Under the belly of a small flying toy hangs its battery, which a child must not be able to take out without a tool. Design the holder; 100,000 a year. Datum: floor, craft centre, +x tail; mm.

- Belly: level at z 10.2, with a central recess, 28.4 long and 21.4 wide, for the cell's top. Its roof, at z 11.6, holds the cell down. Screws, 1.4 x 4, enter it from below at (-2.6, -14.1) and (2.6, 14.1).
- Four tongues, 2 wide, hang from it to z 7.5 at x ±8.2, y ±11.2. A fifth, 3.5 wide, hangs at x 14.7, y 5.6, to z 8.8.
- Cell: 27 x 20 x 7, 7 g, underside z 4.6.
- A 2 mm sponge under the cell must be squeezed to 1.3.
- Two 1.4 mm leads leave at the tail, y 4.6 and 6.6, z 8.1. Tugs on them must not reach the cell.
- Keep 2 mm off the floor, for landings.

I make it a closed tub in PP, which bears knocks in thin walls: 0.75 mm at the sides and 0.8 mm in the floor. The sponge puts the floor's top at z 3.3, so the underside is at z 2.5, above the 2 mm asked.

It is injection moulded and opens upward with 4° of draft, so it leaves the mould easily and guides the cell in. Two ears, 1.2 mm thick and diagonally opposite, take the screws and leave them 2.8 mm of bite.

Notches with 0.15 mm play a side receive the tongues and locate the tub. The four side notches end at z 7.35, 0.15 mm below their tongues, which fill them but for that play. Notches that ran on down to z 3.7 would leave windows 3.8 mm high and about 2 mm wide, through which a pin could reach the pouch, and a pierced lithium pouch can burn.

At the tail, two slots widen from 1.0 mm at their floor and pinch each 1.4 mm lead to about 1.1 mm, so a light tug should end in the wall. How hard a tug they hold is to be tested.

The model, in CadQuery:

```python
"""Battery box."""

import math
import cadquery as cq

HULL_WALL, HULL_FLOOR = 0.75, 0.8
BELLY_Z = 10.2
BOX_L = 29.2  # at the floor
BOX_W = 22.4
BOX_Z = 2.5
BOX_DRAFT = 4
TONGUE_X = 8.2
TONGUE_W = 2
TONGUE_Z = 7.5  # the lower ends of the belly's four side tongues
TONGUE_PLAY = 0.15
EAR_AT = [(-2.6, -14.1), (2.6, 14.1)]
EAR_D, EAR_ROOT, EAR_T = 4, 6, 1.2
CELL_T = 7
CELL_LEAD_D, CELL_LEAD_Y = 1.4, 5.6  # AWG 22
CELL_LEAD_SLOT = 1  # at its floor; it pinches a lead by 0.3
PAD_T = 2
PAD_SQUEEZE = 0.7  # it still presses on a cell of 6.7, and gives way to one that has swollen to 7.7
FLOOR_Z = BOX_Z + HULL_FLOOR
CELL_Z = FLOOR_Z + PAD_T - PAD_SQUEEZE
CELL_LEAD_Z = CELL_Z + CELL_T / 2
CLEAR_D = 1.6
POWER_JACK_PITCH = 2  # BT2.0: 1 mm pins at 2 mm


def slope(degrees):
    return math.tan(math.radians(degrees))


def box_body(top_z):
    """The battery box from outside, without its ears."""
    outline = cq.Sketch().rect(BOX_L, BOX_W).vertices().fillet(HULL_WALL + 0.3)
    return (
        cq.Workplane("XY", origin=(0, 0, BOX_Z))
        .placeSketch(outline)
        .extrude(top_z - BOX_Z, taper=-BOX_DRAFT)
        .faces("<Z")
        .edges()
        .fillet(0.7)
    )


def box_notches(side_z, lead_z):
    """Four notches in the box's sides and one for the leads in its tail, from those heights up to the rim."""
    lead_w, top_z = POWER_JACK_PITCH + CELL_LEAD_D + 0.4, BELLY_Z + HULL_FLOOR
    sides = (
        cq.Workplane("XY", origin=(0, 0, top_z))
        .rarray(2 * TONGUE_X, BOX_W, 2, 2)
        .rect(TONGUE_W + 0.3, 4)
        .extrude(side_z - top_z, taper=2)
    )
    tail = (
        cq.Workplane("XY", origin=(BOX_L / 2, CELL_LEAD_Y, top_z))
        .rect(4, lead_w)
        .extrude(lead_z - top_z, taper=2)
    )
    return sides.union(tail)


def box_outside():
    outside = box_body(BELLY_Z)
    top = cq.Workplane("XY", origin=(0, 0, BELLY_Z))
    for x, y in EAR_AT:  # two ears for the screws
        root = math.copysign(BOX_W / 2, y)
        web = (
            cq.Workplane("XY", origin=(0, 0, BELLY_Z))
            .polyline([
                (x - EAR_ROOT / 2, root),
                (x + EAR_ROOT / 2, root),
                (x + EAR_D / 2 - 0.2, y),
                (x - EAR_D / 2 + 0.2, y),
            ])
            .close()
            .extrude(-EAR_T)
        )
        tip = cq.Workplane("XY", origin=(x, y, BELLY_Z)).circle(EAR_D / 2).extrude(-EAR_T)
        outside = outside.union(web.union(tip))
    return outside


# A tub with a closed floor, screwed under the belly. The cell is charged in it, through its plug
flare = 2 * HULL_FLOOR * slope(BOX_DRAFT)
room = (
    cq.Workplane("XY", origin=(0, 0, FLOOR_Z))
    .placeSketch(
        cq.Sketch()
        .rect(BOX_L - 2 * HULL_WALL + flare, BOX_W - 2 * HULL_WALL + flare)
        .vertices()
        .fillet(0.4)
    )
    .extrude(BELLY_Z - FLOOR_Z, taper=-BOX_DRAFT)
    .faces("<Z")
    .edges()
    .fillet(0.3)
)

# Two slots grip the cell's leads
lead_slots = (
    cq.Workplane("XY", origin=(BOX_L / 2, CELL_LEAD_Y, CELL_LEAD_Z - CELL_LEAD_D / 2))
    .pushPoints([(0, -POWER_JACK_PITCH / 2), (0, POWER_JACK_PITCH / 2)])
    .rect(4, CELL_LEAD_SLOT)
    .extrude(CELL_LEAD_D, taper=-BOX_DRAFT)
)

box = (
    box_outside()
    .cut(room)
    # The notches end just below the tongues, so that no pin reaches the pouch
    .cut(box_notches(TONGUE_Z - TONGUE_PLAY, CELL_LEAD_Z + CELL_LEAD_D / 2 - TONGUE_PLAY))
    .cut(lead_slots)
    .cut(
        cq.Workplane("XY", origin=(0, 0, BELLY_Z))
        .pushPoints(EAR_AT)
        .circle(CLEAR_D / 2)
        .extrude(-EAR_T)
    )
)

result = box
```
